- The pinion on a servo motor that turns the first joint of a welding robot.
- Datum: the motor's flange face, distances along the shaft.
- Shaft: 19 mm, with a 6 mm key; shoulder, 23 mm across, at 7 mm; end at 55 mm with an M6 thread. A 26 mm washer and a screw hold the pinion against the shoulder.
- Mating wheel: module 2, 76 teeth, 20° pressure angle, face from 38 to 54 mm, centre distance 96 mm.
- Room: a 60 mm bore round the shaft, open toward the wheel.
- Torque 4 N m rated, 12 N m peak, both ways; about 3,100 rpm.
- Runs in a closed grease room. Little backlash is wanted.
- 60 a year.

Centre distance and wheel fix the tooth count: 2 × 96 / 2 − 76 = 20. At 20° that is enough to avoid undercut.

Peak tooth force is 12 / 0.020 = 600 N. Over the wheel's 16 mm face, root stress is about 600 / (16 × 2 × 0.32) = 59 MPa. Wear at 3,100 rpm matters more than strength, so the pinion is 16MnCr5, hobbed, case hardened and ground. Each tooth is 0.12 mm thinner than nominal, for backlash.

The teeth run from 37 to 56 mm and overlap the wheel at both ends, so small errors in height cost no contact. The body ends 1 mm past the shaft, so the washer clamps the pinion and not the shaft end.

Toward the motor the hub is 32 mm across. That is less than the 35 mm root circle, so the hob can run out. Over the keyway, 3.7 mm of hub remain. The keyway is broached through the whole bore.

The model, in CadQuery:

```python
"""J1 pinion."""

import math
import cadquery as cq

KEYWAY = {5: 2.3, 6: 2.8, 10: 3.3}  # DIN 6885: the hub's depth by the key's width
SERVO_110 = dict(lip=5, shaft=19, reach=55, key=6)


def keyed(d, key, start, end):
    """A bore with its DIN 6885 keyway toward x."""
    plane = cq.Workplane("XY", origin=(0, 0, start))
    bore = plane.circle(d / 2).extrude(end - start)
    keyway = plane.box(d / 2 + KEYWAY[key], key, end - start, centered=(False, True, False))
    return bore.union(keyway)


def flank(module, teeth, r, backlash):
    """Half the angle that a 20 degree involute tooth takes at the radius r."""
    pitch, press = module * teeth / 2, math.radians(20)
    lean = math.acos(min(1, pitch * math.cos(press) / r))
    return (math.pi * module / 2 - backlash) / (2 * pitch) + math.tan(press) - press - math.tan(lean) + lean


def gear_outline(module, teeth):
    """Spur teeth, the first on x."""
    pitch = module * teeth / 2
    root, tip = pitch - 1.25 * module, pitch + module
    foot = max(root, pitch * math.cos(math.radians(20)))

    def point(k, r, side):
        angle = 2 * math.pi * k / teeth + side * flank(module, teeth, r, BACKLASH * module)
        return r * math.cos(angle), r * math.sin(angle)

    outline = cq.Workplane("XY").moveTo(*point(-1, root, 1))
    for k in range(teeth):
        outline = outline.lineTo(*point(k, root, -1))
        if foot > root:
            outline = outline.lineTo(*point(k, foot, -1))
        outline = (
            outline.threePointArc(point(k, pitch, -1), point(k, tip, -1))
            .lineTo(*point(k, tip, 1))
            .threePointArc(point(k, pitch, 1), point(k, foot, 1))
        )
        if foot > root:
            outline = outline.lineTo(*point(k, root, 1))
    return outline.close()


BACKLASH = 0.06  # of the module, off each tooth


def shoulder(s):
    return s["lip"] + 2


J1_MODULE, J1_TEETH = 2, (20, 76)
J1_PINION = dict(module=J1_MODULE, teeth=J1_TEETH[0], width=19, hub=32, servo=SERVO_110)

g = J1_PINION

s = g["servo"]
end = s["reach"] + 1
hub = cq.Workplane("XY", origin=(0, 0, shoulder(s))).circle(g["hub"] / 2).extrude(end - shoulder(s))
teeth = gear_outline(g["module"], g["teeth"]).extrude(g["width"]).translate((0, 0, end - g["width"]))

result = hub.union(teeth).cut(keyed(s["shaft"], s["key"], 0, end))
```
